The hub joins a light pointer to a gauge's thin shaft. The pointer's rear face is the datum.

- The pointer is 0.4 mm aluminium with a 2.4 mm hole.
- The shaft tapers 1:50 on the diameter and is 0.652 mm across at its tip, 1.1 mm in front of the datum. The tip should show flush in the hub.
- The dial is 3.0 mm behind the datum, the window 3.2 mm in front. The shaft has 0.15 mm of end movement each way.
- It is pressed on at any angle while the gauge stands at a known pressure; this sets the zero. It must then neither slip nor wobble when the pointer taps its stop.
- Pressing must not overload so thin a shaft.
- Its front is visible to the user.
- Yearly need: 50,000.

A taper grips at any angle, which the zero setting needs, and its hold depends on how far it is driven. The bore follows the shaft's 1:50 and is 0.65 mm at the front. That is 0.002 mm under the shaft, so the hub goes only 0.1 mm past first touch and the thin shaft is spared.

The bore is 2.9 mm long, to keep the pointer from wobbling. Most of that is in a tail behind the pointer, 2 mm across and 1.8 mm long, which still clears the dial by more than 1 mm. In front, a 4.2 mm head, 0.7 mm high and chamfered, ends flush with the shaft.

The pointer sits on a 2.4 mm seat and is held from behind by a staked rim, 3 mm across. Brass C260 is ductile enough for that. The hub is turned from bar, and staking it on a tapered mandrel also sizes the bore. Nickel finishes the front.

CAD program (CadQuery, mm):

```python
"""Pointer hub."""

import cadquery as cq

STAKE_H = 0.3
STAKE_RIM = 0.3
POINTER_T = 0.4
POINTER_HOLE = 2.4
HUB_D, HUB_H, HUB_CHAMFER, HUB_BORE = 4.2, 0.7, 0.25, 0.65
HUB_TAIL_D = 2
HUB_TAIL = 1.8
SEAT_TAPER = 50
HUB_TOP = POINTER_T + HUB_H

hub = (
    cq.Workplane("XY", origin=(0, 0, -HUB_TAIL))
    .circle(HUB_TAIL_D / 2)
    .extrude(HUB_TAIL - STAKE_H)
    .faces(">Z")
    .workplane()
    .circle(POINTER_HOLE / 2 + STAKE_RIM)
    .extrude(STAKE_H)
    .faces(">Z")
    .workplane()
    .circle(POINTER_HOLE / 2)
    .extrude(POINTER_T)
    .faces(">Z")
    .workplane()
    .circle(HUB_D / 2)
    .extrude(HUB_H)
    .faces(">Z")
    .edges()
    .chamfer(HUB_CHAMFER)
)

bore = (
    cq.Workplane("XZ")
    .polyline(
        [
            (0, -HUB_TAIL),
            ((HUB_BORE + (HUB_TOP + HUB_TAIL) / SEAT_TAPER) / 2, -HUB_TAIL),
            (HUB_BORE / 2, HUB_TOP),
            (0, HUB_TOP),
        ]
    )
    .close()
    .revolve(360, (0, 0, 0), (0, 1, 0))
)

result = hub.cut(bore)
```
